A pallet shuttle raises its decks with two cross shafts, each with a crank at both ends. We build 200 shafts a year.

Distances run from the shaft's middle and apply to both sides. Self-aligning bearings, 35 mm bore, sit from 306 to 334 mm. Crank sockets, also 35 mm, cover 334 to 364 mm, each with a 10 × 8 × 25 mm key and a central M8 screw. Duplex sprockets with 35 mm bores and 10 × 8 × 45 mm keys begin at 244 mm and end at 295 mm, with their chain line at 282 mm. An 11 mm long sleeve fills the gap from each to its bearing. One shaft has a sprocket on one side only, and a 62 mm long sleeve from 244 mm on the other. On the shaft with two sprockets a switch flag clamps near 155 mm.

Each crank carries up to 5.5 kN vertically, 85 mm outside its bearing's middle. A chain pulls up to 5.8 kN horizontally, and shaft torque is 300 N m. All four cranks must stand alike.

Bending governs: 5.5 kN × 85 mm = 467 N m between the bearings. At the sprocket the chain adds 207 N m at right angles, making 511 N m. The keyed 35 mm section has about 3,570 mm³, so the stress is 143 MPa, before torsion. I choose 42CrMo4.

Bright 36 mm bar needs little cutting. It is sawn to 728 mm, faced and keyseated on a mill, and only the ends are ground to 35 mm. The ground length starts 243.5 mm from the middle, so sprockets stop against their neighbours and never against the shoulder.

All four keyseats lie in one line, milled in the same direction, because they set the cranks' phase. Each end has an M8 thread, 20 mm deep, to draw the crank on, and a 1 mm chamfer to start it.

At full load the shaft tilts about half a degree in its bearings. That is near the limit for sealed self-aligning ones, so it must be tested.

The model, in OpenSCAD:

```openscad
// Lift shaft. Its middle is the origin and it stands along z, so the distances named X run along z here.

$fn = 96;
eps = 0.01;

PRESS = 0.01;
PITCH = 1.25;  // thread pitch of M8, coarse
SPROCKET_FACE_X = 295;
KEY_10 = [10, 8, 5, 45];  // DIN 6885 A: w, h, depth, length
CRANK_KEY = [10, 8, 5, 25];
LIFT_D = 35;
LIFT_BAR = 36;
HUB_END_X = 244;
LIFT_SHOULDER_X = HUB_END_X - 0.5;  // the sprockets are set against sleeve and bearing, clear of the shoulder
CRANK_X = 334;
CRANK_BORE = 30;
CRANK_SCREW = 8;
END_THREAD = 20;
LIFT_END_X = CRANK_X + CRANK_BORE;  // the shaft's end stops on the floor of the crank's socket
LEAD_IN = 1;
BOTH = [-1, 1];

LIFT_KEY_X = (HUB_END_X + SPROCKET_FACE_X) / 2;
CRANK_KEY_X = CRANK_X + CRANK_BORE / 2;

// A hole down from the origin.
module drilled(d, depth) {
    translate([0, 0, -depth])
        cylinder(d = d, h = depth + eps);
}

// A blind thread, with its core hole three pitches deeper.
module tapped(d, depth) {
    drilled(d, depth);
    drilled(d - PITCH, depth + 3 * PITCH);
}

// A keyseat on the +x side of a shaft.
module keyseat(key, d, z) {
    w = key[0];
    h = key[1];
    depth = key[2];
    length = key[3];
    translate([d / 2 - depth, 0, z])
        rotate([90, 0, 90])
            linear_extrude(h)
                hull()
                    for (s = BOTH)
                        translate([0, s * (length - w) / 2])
                            circle(d = w);
}

// A cylinder with a chamfer at both ends.
module chamfered_shaft(d, length, c) {
    hull() {
        cylinder(d = d, h = length - 2 * c, center = true);
        cylinder(d = d - 2 * c, h = length, center = true);
    }
}

difference() {
    union() {
        chamfered_shaft(LIFT_D + PRESS, 2 * LIFT_END_X, LEAD_IN);
        cylinder(d = LIFT_BAR, h = 2 * LIFT_SHOULDER_X, center = true);
    }

    // in one line: they set the cranks' phase
    for (s = BOTH) {
        keyseat(KEY_10, LIFT_D, s * LIFT_KEY_X);
        keyseat(CRANK_KEY, LIFT_D, s * CRANK_KEY_X);
    }

    for (a = [0, 180])
        rotate([a, 0, 0])
            translate([0, 0, LIFT_END_X])
                tapped(CRANK_SCREW, END_THREAD);
}
```
